Job: join a drone's landing leg to its skid. Measure from the point where the two axes cross, with z up along the leg and x outboard.

The leg is a 20 mm tube that ends at z 12. The skid is an 18 mm tube, square to the leg, which passes right through the joint. It has a 3.4 mm hole on its outboard side at this point, to fix its position and stop it turning. The leg leans 15° from upright, and the ground is 16 mm below the skid's axis; the fitting must not touch it.

Hard landings put 240 N on each joint. It stands in wet grass and mud. Legs get changed in the field, skids hardly ever. 800 pieces a year.

Two tubes cross here with only 16 mm to the ground. I mill the fitting from 6061, with a body of 12.5 mm radius that is also rounded under the skid. That leaves 3.5 mm to the ground at any lean.

The skid's bore is 18.1 mm and goes straight through, with about 3.4 mm of wall below. An M3 thread on the outboard side, with a small flat for the screw's head, meets the hole in the skid.

The leg's bore is 20.1 mm and 34 mm deep. It ends at z 12, which leaves 3 mm of metal over the skid, so the leg lands on a solid floor and doesn't press on the other tube. A 1.5 mm slit and an M3 pinch screw at the top grip the leg and let it go again.

A 3 mm hole, drilled 6 mm deep along x from the inboard side at z 12, drains the leg's bore. The slit lets water in but opens into the bore only from about z 27, and on the outboard side, which the lean lifts, so without the hole up to 20 mm of water would stand round the leg's end, where it can freeze or make the leg stick. Half of the hole lies in the floor, so it empties the tube too, and the lean makes it run outward. It still leaves 3 mm of metal over the skid. I drill it before the leg's bore, while there is metal all round the drill to keep it straight. If mud plugs it, a wire clears it.

CAD program (build123d, mm):

```python
"""Skid tee. Along the leg, from the skid's axis."""

import math
from build123d import *

CLEAR, HEAD_ROOM = {2.5: 2.9, 3: 3.4, 4: 4.5, 5: 5.5}, 6  # clearance holes, and the counterbore of M3
LEAD_IN = 0.5
CLAMP_PLAY = 0.1
SLIT_W = 1.5
LEG_D = 20
SKID_D = 18
FITTING_R = 12.5
LEG_STOP = 12
TEE_H, GEAR_LUG_X, GEAR_LUG_W, GEAR_LUG_H, GEAR_PINCH_X = 46, 21, 10, 10, 16.5
GEAR_SLIT = (40, 27, 38)  # saw, its middle off the leg's axis and along it
TEE_FLAT = 12.1
DRAIN_D, DRAIN_L = 3, 6  # it reaches in past the leg's wall
UNDER = (Align.CENTER, Align.CENTER, Align.MAX)


def outline(points):
    """A face through corners (x, y), or (x, y, radius) where they are rounded."""
    corners, ends, edges = [Vector(p[0], p[1]) for p in points], [], []
    for k, (p, at) in enumerate(zip(points, corners)):
        a, b = (corners[k - 1] - at).normalized(), (corners[(k + 1) % len(points)] - at).normalized()
        radius, half = p[2] if len(p) > 2 else 0, math.radians(a.get_angle(b)) / 2
        ends.append((at + a * (radius / math.tan(half)), at + (a + b).normalized() * (radius / math.sin(half) - radius) if radius else None, at + b * (radius / math.tan(half))))
    for k, (start, middle, end) in enumerate(ends):
        if (start - ends[k - 1][2]).length > 1e-5:
            edges.append(Edge.make_line(ends[k - 1][2], start))
        if middle is not None:
            edges.append(Edge.make_three_point_arc(start, middle, end))
    face = Face(Wire(edges))
    return face if face.normal_at().Z > 0 else -face


def aim(point, way):
    """A place whose z axis points that way."""
    return Plane(origin=point, z_dir=way).location


def drill(points, way, d, depth):
    """Holes in the part that is being built, from faces that look that way."""
    with Locations(*[aim(p, way) for p in points]):
        Cylinder(d / 2, depth, align=UNDER, mode=Mode.SUBTRACT)


def lead_in(point, way, d, size=LEAD_IN):
    with Locations(aim(point, way)):
        Cone(d / 2 - size, d / 2 + size, 2 * size, align=UNDER, mode=Mode.SUBTRACT)


def fitting_section():
    with BuildSketch() as section:
        Circle(FITTING_R)
        with Locations((GEAR_LUG_X / 2, 0)):
            Rectangle(GEAR_LUG_X, GEAR_LUG_W)
        fillet([v for v in section.vertices() if 0 < v.X < FITTING_R and abs(v.Y) > 1], 4.5)
    return section.sketch


def leg_clamp(mouth, way):
    """The bore, slit and pinch screw's hole at a fitting's mouth, which looks up (1) or down (-1)."""
    saw, x, z = GEAR_SLIT
    drill([(0, 0, way * mouth)], (0, 0, way), LEG_D + CLAMP_PLAY, mouth - LEG_STOP)
    lead_in((0, 0, way * mouth), (0, 0, way), LEG_D + CLAMP_PLAY)
    extrude(Plane.XZ * outline([(x + i * saw / 2, way * j, saw / 2) for i, j in ((-1, z - saw / 2), (1, z - saw / 2), (1, z + 2 * saw), (-1, z + 2 * saw))]), amount=SLIT_W / 2, both=True, mode=Mode.SUBTRACT)
    pinch = [(GEAR_PINCH_X, GEAR_LUG_W / 2, way * (mouth - GEAR_LUG_H / 2))]
    drill(pinch, (0, 1, 0), 3, 2 * GEAR_LUG_W)
    drill(pinch, (0, 1, 0), CLEAR[3], GEAR_LUG_W / 2)
    drill(pinch, (0, -1, 0), HEAD_ROOM, FITTING_R)


with BuildPart() as tee:
    Cylinder(FITTING_R, 2 * TEE_H)
    extrude(Plane.XZ * outline([(-FITTING_R, -FITTING_R, FITTING_R), (FITTING_R, -FITTING_R, FITTING_R), (FITTING_R, TEE_H), (-FITTING_R, TEE_H)]), amount=2 * FITTING_R, both=True, mode=Mode.INTERSECT)
    extrude(Plane.XY.offset(TEE_H) * fitting_section(), amount=-GEAR_LUG_H)
    leg_clamp(TEE_H, 1)
    drill([(0, FITTING_R, 0)], (0, 1, 0), SKID_D + CLAMP_PLAY, 2 * FITTING_R)
    drill([(TEE_FLAT, 0, 0)], (-1, 0, 0), HEAD_ROOM, 2)
    drill([(TEE_FLAT, 0, 0)], (1, 0, 0), 3, 5)
    drill([(DRAIN_L - FITTING_R, 0, LEG_STOP)], (1, 0, 0), DRAIN_D, 2 * DRAIN_L)  # the drain, half in the floor, on the side that the lean lowers

result = tee.part
```
